When the tractor rides on a trailer, one strap on each side holds it down. Its hook, up to 12 mm thick, needs something to grab on a vertical 6 mm steel plate at the fender's edge, and it pulls straight down with 3 kN. The frame around it is powder-coated steel and stays out in the weather. At that height the plate is about 100 mm wide. We need 480 a year.

A 12 mm hook that pulls down wants a hole with a vertical axis, so the eye is a flat tab that stands out level from the plate. I cut it by laser from 8 mm S355 and weld its root all round.

The tab is 30 mm wide and 34 mm long. Its 14 mm hole lets the hook in with 2 mm to spare and leaves 8 mm of steel at the sides and the tip.

The load bends the tab across its thin direction, so the lever stays short: the hook hangs over the rim at the tip, whose middle is 30 mm from the root. That makes 3,000 x 30 = 90 N m on a section of 30 x 8, or 281 MPa, four fifths of what S355 yields at. At 5 mm thick it would see 720 MPa and bend. The outer corners have 14 mm radii, so nothing sharp sticks out above the tyre.

The part in build123d (millimetres):

```python
"""Lashing eye. Its root is welded all round to the fender's skirt."""

from build123d import *

EYE_L = 34
EYE_W = 30
EYE_T = 8


def near(shapes, *points):
    return [min(shapes, key=lambda s: (s.center() - Vector(p)).length) for p in points]


def polygon(points, plane=Plane.XY, rounds=None):
    """A closed outline on a plane; rounds gives a radius for some corners, by their number."""
    with BuildSketch() as outline:
        with BuildLine():
            Polyline(*points, close=True)
        make_face()
        for corner, radius in (rounds or {}).items():
            fillet(near(outline.vertices(), points[corner]), radius)
    face = outline.face()
    return plane * (face if face.normal_at().Z > 0 else -face)


half = EYE_W / 2
with BuildPart() as eye:
    extrude(polygon([(0, -half), (EYE_L, -half), (EYE_L, half), (0, half)], rounds={1: half - 1, 2: half - 1}), EYE_T / 2, both=True)
    with Locations((EYE_L - half, 0)):
        Hole(7)

result = eye.part
```
